One gearmotor drives two rollers that push a probe into grain. This part sits on the gearmotor's shaft and turns both rollers' gears.

- Mating gears: 30 teeth, module 2, pressure angle 20 degrees, 18 mm wide. Their axes lie 55 mm above and 55 mm below the shaft.
- Shaft: 18 mm across with a 6 mm key. The seat is 17 mm long, from a shoulder to the shaft's end; an M6 screw and a 22 mm washer close it.
- Torque: 21 N·m rated and 26 N·m at the limit, both ways, at 70 turns a minute. If one roller slips, the other gear takes it all.
- Greased, under a cover, outdoors.
- Two go into each machine, so 240 are needed a year.

The centres settle the teeth: at module 2, 55 mm needs 55 teeth in the pair, so the pinion has 25 against the gears' 30. Its pitch diameter is 50 mm.

In the worst case one gear takes all the torque: 26 / 0.025 = 1,040 N on a tooth. With 18 mm of face the root stress is about 1,040 / (18 × 2 × 0.34) = 85 MPa, low for C45. Wear matters more, since each tooth meets two gears in every turn. So I harden the teeth by induction after hobbing and grind the bore last, to remove any distortion.

The width of 18 mm matches the gears. It also stands 1 mm past the end of the shaft's seat, so the washer clamps the pinion and not the shaft. From the keyway to the tooth root there are more than 10 mm of steel. A backlash allowance of 0.15 mm keeps the teeth free.

The part in CadQuery (millimetres):

```python
"""Lift pinion."""

import math
import cadquery as cq

EDGE = 0.5  # lead-in on turned pieces
LIFT_MODULE = 2
LIFT_PINION_TEETH = 25
LIFT_GEAR_W = 18
LIFT_BACKLASH = 0.15


def polar(radius, angle):
    return radius * math.cos(math.radians(angle)), radius * math.sin(math.radians(angle))


def spur_outline(module, teeth, backlash):
    """Involute teeth of 20 degrees, the first along +x."""
    pitch, angle = module * teeth / 2, math.radians(20)
    base, tip, root = pitch * math.cos(angle), pitch + module, pitch - 1.25 * module
    blend = (0.3 + 2.6 / teeth) * module
    start = max(base, root + blend)

    def half(r):
        roll = math.acos(min(base / r, 1))
        return math.degrees((math.pi * module / 2 - backlash) / (2 * pitch) + math.tan(angle) - angle - math.tan(roll) + roll)

    radii, toe = (start, (start + pitch) / 2, pitch, (pitch + tip) / 2, tip), math.degrees(blend / root)
    outline = cq.Workplane("XY").moveTo(*polar(root, -half(start) - toe))
    for k in range(teeth):
        way, step = 360 * k / teeth, 360 / teeth
        rise, fall = [[polar(r, way + side * half(r)) for r in radii] for side in (-1, 1)]
        foot_in, foot_out = [
            [polar(root + up * blend, way + side * (half(start) + out * toe)) for up, out in ((1, 0), (0.3, 0.3), (0, 1))]
            for side in (-1, 1)
        ]
        # up one flank
        outline = outline.threePointArc(foot_in[1], foot_in[0])
        if start > root + blend:
            outline = outline.lineTo(*rise[0])
        outline = outline.threePointArc(rise[1], rise[2]).threePointArc(rise[3], rise[4])
        # over the tip and down the other
        outline = outline.threePointArc(polar(tip, way), fall[4])
        outline = outline.threePointArc(fall[3], fall[2]).threePointArc(fall[1], fall[0])
        if start > root + blend:
            outline = outline.lineTo(*foot_out[0])
        outline = outline.threePointArc(foot_out[1], foot_out[2])
        # along the root to the next tooth
        outline = outline.threePointArc(polar(root, way + step / 2), polar(root, way + step - half(start) - toe))
    return outline.close()


def keyway_top(shaft, width):
    return shaft / 2 + {6: 2.8, 8: 3.3}[width]  # DIN 6885


def hub_keyway(shaft, width, length):
    return (
        cq.Workplane("XY", origin=(0, 0, -1))
        .box(keyway_top(shaft, width), width, length + 2, centered=(False, True, False))
    )


module = LIFT_MODULE
teeth = LIFT_PINION_TEETH
backlash = LIFT_BACKLASH
width = LIFT_GEAR_W
shaft = 18
key = 6

gear = spur_outline(module, teeth, backlash).extrude(width)
gear = gear.cut(cq.Workplane("XY").circle(shaft / 2).extrude(width))
# the bore's rims are the only long arcs
gear = gear.edges("%CIRCLE").filter(lambda e: e.Length() > shaft).chamfer(EDGE)
gear = gear.cut(hub_keyway(shaft, key, width))

result = gear
```
